Current of 314 A rms enters a clamped wafer through this part, which presses on the wafer's upper metal disc, 22 mm across, and rises to the diode's terminal. Above that disc's face, a mica washer of 9.5 mm bore rests on the part at 3 mm and carries a ceramic sleeve of 8.3 mm bore from 3.25 to 15.25 mm; the terminal's socket, 8.7 mm wide, begins at 16.7 mm, is squeezed tight round the part from 21.2 mm upward, and is closed by a web at 29.7 mm. Springs push down on it through the mica with 5.7 kN, the terminal pulls or pushes with 1 kN along the axis, the gas is dry nitrogen at up to 150 °C, and 20,000 are wanted yearly.

Oxygen-free copper conducts best and flows well in heading. The 22 mm head, 3 mm thick, takes 2.8 diameters of 8 mm wire, which two blows can gather; turning it from 22 mm bar would waste most of the metal.

The head matches the disc, so 5.7 kN spreads to 15 MPa. The 8 mm stem has 50 mm², or 6.2 A/mm², and a 0.4 mm radius at its root that the mica's bore clears.

The shape is as set: the squeeze thins the end to 7.4 mm over 7.3 mm. Two grooves there, 1 mm wide and 0.3 mm deep, fill with the terminal's copper. The 1 kN pull shears those two ridges over 46 mm², which is 22 MPa. The tip stops 1.2 mm short of the web, so it does not push on the terminal.

The model, in build123d:

```python
"""Post. As set: the swage thins and lengthens its end."""

from build123d import *

HEX_T = 12.5
BOSS_H = 5
PEDESTAL_H = 2
EDGE = 0.3
WAFER_T = 0.4
FOIL_T = 0.1
CONTACT_D, DISC_T = 22, 1.4  # a molybdenum disc on each face of the wafer, and the post's head
HEAD_T, STEM_D, STEM_R = 3, 8, 0.4
CAN_H = 29.5
RING_T = 1.5
RESIN_DROP = 0.3
TERMINAL_OUT = 21.5
CRIMP_L = 11
FOOT_RAMP = 0.8
WEB_T = 1.5
TIP_GAP = 1.2
SWAGED_D = 7.4  # the stem in the swage, which takes 15% off the section of both
GROOVES, GROOVE_W, GROOVE_DEPTH = (2, 4.5), 1, 0.3  # from the post's tip; the swage fills them
Z_BOSS = HEX_T + BOSS_H
Z_FOIL = Z_BOSS + PEDESTAL_H
Z_WAFER = Z_FOIL + FOIL_T + DISC_T
Z_DISC = Z_WAFER + WAFER_T
Z_POST = Z_DISC + DISC_T
Z_CAN = HEX_T + RING_T
Z_TOP = Z_CAN + CAN_H
Z_SWAGE = Z_TOP - RESIN_DROP + FOOT_RAMP
Z_LEAD = Z_TOP + TERMINAL_OUT
Z_WEB = Z_LEAD - CRIMP_L - WEB_T
POST_L = Z_WEB - TIP_GAP - Z_POST
length = POST_L
tip = SWAGED_D

neck = Z_SWAGE - Z_POST
with BuildPart() as post:
    with BuildSketch(Plane.XZ) as section:
        Polygon((0, 0), (CONTACT_D / 2, 0), (CONTACT_D / 2, HEAD_T), (STEM_D / 2, HEAD_T), (STEM_D / 2, neck - FOOT_RAMP),
                (tip / 2, neck), (tip / 2, length), (0, length), align=None)
        fillet(section.vertices().sort_by_distance((STEM_D / 2, HEAD_T))[0], STEM_R)
        chamfer(section.vertices().sort_by_distance((tip / 2, length))[0], EDGE)
        with Locations([(tip / 2, length - drop) for drop in GROOVES]):
            Rectangle(2 * GROOVE_DEPTH, GROOVE_W, mode=Mode.SUBTRACT)
    revolve(axis=Axis.Z)

result = post.part
```
